At a robot's elbow, a bearing is bolted behind the wall of an aluminium fork, and a strain wave gear sits in front of that wall. Both must share one axis closely, or the gear wears. Design the part that lines them up.

- Datum: the wall's rear face, against which the bearing lies.
- The bearing's inner ring has a ground recess, 56.000 mm across and 3 mm deep behind the datum. Inside that, its bore is 53 mm.
- The wall has a bore of the same 56.000 mm, and ends 7.3 mm in front of the datum. The gear's fixed ring then covers the bore's edge, centred in a 70 mm seat on the bore's axis.
- A thin flexing steel cup, 50.6 mm across, passes through the middle and must not be touched.
- Play at each fit: no more than 0.01 mm.
- The part goes in by hand from the front, after the bearing.
- Greased, 5 to 40 °C. 4,000 a year.

One ring that bridges both bores lines them up directly, whatever the bolts do. It has to go in after the bearing, so it slides and is not pressed.

The outside is ground to 55.995 mm, which leaves 0.005 mm of play in each bore at 20 °C. Turning alone does not hold that reliably. The ring is of 42CrMo4, stiff enough to keep its shape with a wall of only 1.5 mm.

The play in the wall misses the limit when warm. Aluminium grows more than steel, by 0.011 mm on this bore from 20 to 40 °C, so the play there becomes 0.016 mm, 0.006 too much. At 5 °C the wall grips the ring by 0.003 mm. A closer ring is no cure: even one with no play at 20 °C would have 0.011 mm at 40 °C. So the ring must be fitted, and the bolts tightened, at about 20 °C; they then hold the bearing where the ring has set it.

Its bore is 53 mm, flush with the bearing's, and leaves 1.2 mm round the flexing cup. It is 10 mm long: 3 in the bearing's recess and 7 in the wall. That stops 0.3 mm short of the wall's front, so the gear's ring seats on the wall and not on this part, yet still keeps it from sliding out. All four edges have 0.3 mm chamfers, so it starts into both bores without shaving the aluminium.

The model, in build123d:

```python
"""J3 centring ring.

z = 0 is its rear end, 3 mm behind the wall's rear face; z points to the front.
"""

from typing import NamedTuple
from build123d import *

BREAK = 0.3
SNUG = 0.005  # play of each fit that centres a member of a strain wave set: four in a row give the 0.02 run-out that its maker allows


class RollerRing(NamedTuple):
    bore: float
    race: float
    od: float
    width: float
    pcd: float
    count: int
    start: float = 0

    @property
    def recess(self):
        """Diameter of a recess in the outer ring of some other joints' bearings; J3's has none."""
        return self.race + 3

    @property
    def floor(self):
        return self.width - RING_RECESS


RING_J3 = RollerRing(53, 72, 90, 14, 83, 12)
RING_RECESS = 3
CENTRING = {"J3": 56, "J5": 39, "J6": 41}  # diameter of the recess in the bearing's inner ring, by joint; this part enters J3's


def polygon(points):
    return Face(Wire.make_polygon(points))


def broken(profile, size=BREAK):
    """An anticlockwise (radius, z) profile with a chamfer on each square outside corner."""
    points = []
    for a, b, c in zip(profile[-1:] + profile[:-1], profile, profile[1:] + profile[:1]):
        come, go = Vector(b) - Vector(a), Vector(c) - Vector(b)
        if b[0] > 0 and come.normalized().cross(go.normalized()).Z > 0.99 and min(come.length, go.length) > 2.4 * size:
            points += [tuple(Vector(b) - come.normalized() * size)[:2], tuple(Vector(b) + go.normalized() * size)[:2]]
        else:
            points.append(b)
    return points


def turned(profile, at=Location(), mode=Mode.ADD):
    """Revolves a (radius, z) profile."""
    return revolve(at * (Plane.XZ * polygon(profile)), Axis.Z.located(at), mode=mode)


def machine(cuts):
    """Takes the machined features off the part that is being built."""
    for cut in cuts:
        add(cut.solids(), clean=False, mode=Mode.SUBTRACT)


class Turned(NamedTuple):
    profile: list
    cuts: list = []
    grooves: list = []  # radius of the floor, from z, to z


def snug(d):
    return (d - SNUG) / 2


def centring_ring(joint, ring, length):
    return Turned([(ring.bore / 2, 0), (snug(CENTRING[joint]), 0), (snug(CENTRING[joint]), length), (ring.bore / 2, length)])


J3_CENTRING = centring_ring("J3", RING_J3, 10)
piece = J3_CENTRING

with BuildPart() as part:
    turned(broken(piece.profile))
    for r, z0, z1 in piece.grooves:
        turned([(r, z0), (r + 2, z0), (r + 2, z1), (r, z1)], mode=Mode.SUBTRACT)
    machine(piece.cuts)

result = part.part
```
